Two optical forks tell the controller that the lift of a sample changer is near an end of its travel. This part rides on the lift's carriage and breaks their beams. Datum: the middle of the carriage's shoulder, a flat face that looks rearward toward the forks; y sideways, z up.

The shoulder has M3 threads at y 32, z ±8. Both forks have a 5 mm wide slot centred on y 24.5. The slot begins 6 mm behind the shoulder and ends 15 mm behind it, with the beam about halfway. At the top of travel the upper beam is at z 11; at the bottom, the lower beam is at z −11. Each beam must break 2 mm before that end and stay broken for 4 mm of overrun. Speed 25 mm/s, no load. Dry air inside a cover. 100 a year.

Timing fixes the height. Each edge must lead its beam by 2 mm at the end of travel, so the blade reaches z ±13 and is 26 mm high. With 4 mm of overrun the beam is still well inside the blade.

It is a strip of 1 mm 304 stainless, laser cut and bent once. The steel is opaque, needs no coating and stays flat at this size.

The blade extends 13 mm rearward. That puts it 7 mm into the slot, past the beam, with 2 mm left to the slot's floor. Centred on y 24.5, it has 2 mm of air on each side.

The other leg lies on the shoulder out to y 36.5, with two 3.4 mm holes at z ±8. Two screws keep the blade from turning, and the holes' small play is harmless beside 2 mm of air.

The model, in CadQuery:

```python
"""Flag. Breaks the beam of the home fork and of the lower one. The origin is on the carriage's shoulder."""

import cadquery as cq

FLAG_Y, FLAG_T, FLAG_H, FLAG_REACH, FLAG_SCREW_Y, FLAG_SCREWS = 24.5, 1, 26, 13, 32, 16
CLEAR = {3: 3.4, 4: 4.5, 5: 5.5}

flag = (
    cq.Workplane("XY")
    .polyline([
        (-FLAG_REACH, FLAG_Y - FLAG_T / 2),
        (0, FLAG_Y - FLAG_T / 2),
        (0, FLAG_SCREW_Y + 4.5),
        (-FLAG_T, FLAG_SCREW_Y + 4.5),
        (-FLAG_T, FLAG_Y + FLAG_T / 2),
        (-FLAG_REACH, FLAG_Y + FLAG_T / 2),
    ])
    .close()
    .extrude(FLAG_H / 2, both=True)
    # The bend, outside and inside
    .edges(cq.selectors.NearestToPointSelector((0, FLAG_Y - FLAG_T / 2, 0)))
    .fillet(2 * FLAG_T)
    .edges(cq.selectors.NearestToPointSelector((-FLAG_T, FLAG_Y + FLAG_T / 2, 0)))
    .fillet(FLAG_T)
    # Screw holes
    .copyWorkplane(cq.Workplane("YZ"))
    .pushPoints([(FLAG_SCREW_Y, s * FLAG_SCREWS / 2) for s in (-1, 1)])
    .hole(CLEAR[3], FLAG_T)
)

result = flag
```
